Between a mower's engine and its blade something must carry up to 12 N m at 3,000 rpm and keep the blade true; 800 are needed a year. Heights count from the blade's upper face, on the crankshaft's axis. The 25 mm crankshaft ends at 24 mm, its 8 x 7 mm key starts at 37 mm, and a pulley to be clamped up against the shaft's shoulder has its lower face at 66 mm; an M10 bolt with a 35 x 5 mm washer and a 9.2 mm high head pulls all together from below. The blade is 4 mm thick, with a 42.3 mm centre hole and two 9 mm holes at 33 mm radius. A fixed guard with a 48 mm hole surrounds the axis at 53 to 55 mm, and nothing may hang below -14 mm, the edge of the skirt.

The centre bolt sets the lower end. Under the flat end of a 4.5 mm pilot its head would hang 4.7 mm below the skirt. A recess 9 mm deep and 35.5 mm wide takes the washer and lifts the head to 4.3 mm above the skirt's edge.

Round the recess the pilot, 42 mm across, centres the blade. A 90 mm flange, 10 mm thick, backs the blade and has two holes tapped M8 at 33 mm radius, so the blade comes off without disturbing the centre bolt.

Above the flange a 42 mm tube passes the guard with 3 mm to spare and reaches the pulley at 66 mm. A 3 mm fillet eases the step between them.

It is turned from C45 bar and broached for the key. With about 25 mm of key in use, 12 N m presses the keyway with 13 MPa, which leaves a wide margin for striking a stone.

The part in CadQuery (millimetres):

```python
"""Blade adapter."""

import cadquery as cq

CRANK_D = 25
PULLEY_Z = 241
PULLEY_L = 28
BLADE_T = 4
BLADE_Z = 143
BLADE_BOLTS = 33
ADAPTER_D, ADAPTER_FLANGE_D, ADAPTER_FLANGE, ADAPTER_FILLET, PILOT_D, PILOT_L = 42, 90, 10, 3, 42, 4.5
RECESS_D, RECESS_L = 35.5, 9  # keeps the centre bolt above the edge of the skirt
ADAPTER_L = PULLEY_Z - PULLEY_L - BLADE_Z - BLADE_T

KEYS = {15: (5, 5, 3, 2.3), 25: (8, 7, 4, 3.3)}  # DIN 6885 by shaft: width, height, depth in shaft and hub


def keyway(bore):
    """The slot in a hub, toward +x."""
    return cq.Workplane("XY").box(bore / 2 + KEYS[bore][3], KEYS[bore][0], 400, centered=(False, True, True))


adapter = (
    cq.Workplane("XY")
    .circle(ADAPTER_FLANGE_D / 2)
    .extrude(ADAPTER_FLANGE)
    .faces(">Z")
    .workplane()
    .circle(ADAPTER_D / 2)
    .extrude(ADAPTER_L - ADAPTER_FLANGE)
    .edges(cq.selectors.RadiusNthSelector(0))
    .edges("<Z")
    .fillet(ADAPTER_FILLET)
    .faces("<Z")
    .workplane()
    .circle(PILOT_D / 2)
    .extrude(PILOT_L)
    .faces("<Z")
    .edges()
    .chamfer(0.5)
    .faces("<Z")
    .workplane()
    .cboreHole(CRANK_D, RECESS_D, RECESS_L)
    .faces(">Z")
    .edges(cq.selectors.RadiusNthSelector(0))
    .chamfer(0.5)
    .cut(keyway(CRANK_D))
    .faces(">Z")
    .workplane()
    .pushPoints([(0, -BLADE_BOLTS), (0, BLADE_BOLTS)])
    .hole(8)  # tapped M8
)

result = adapter
```
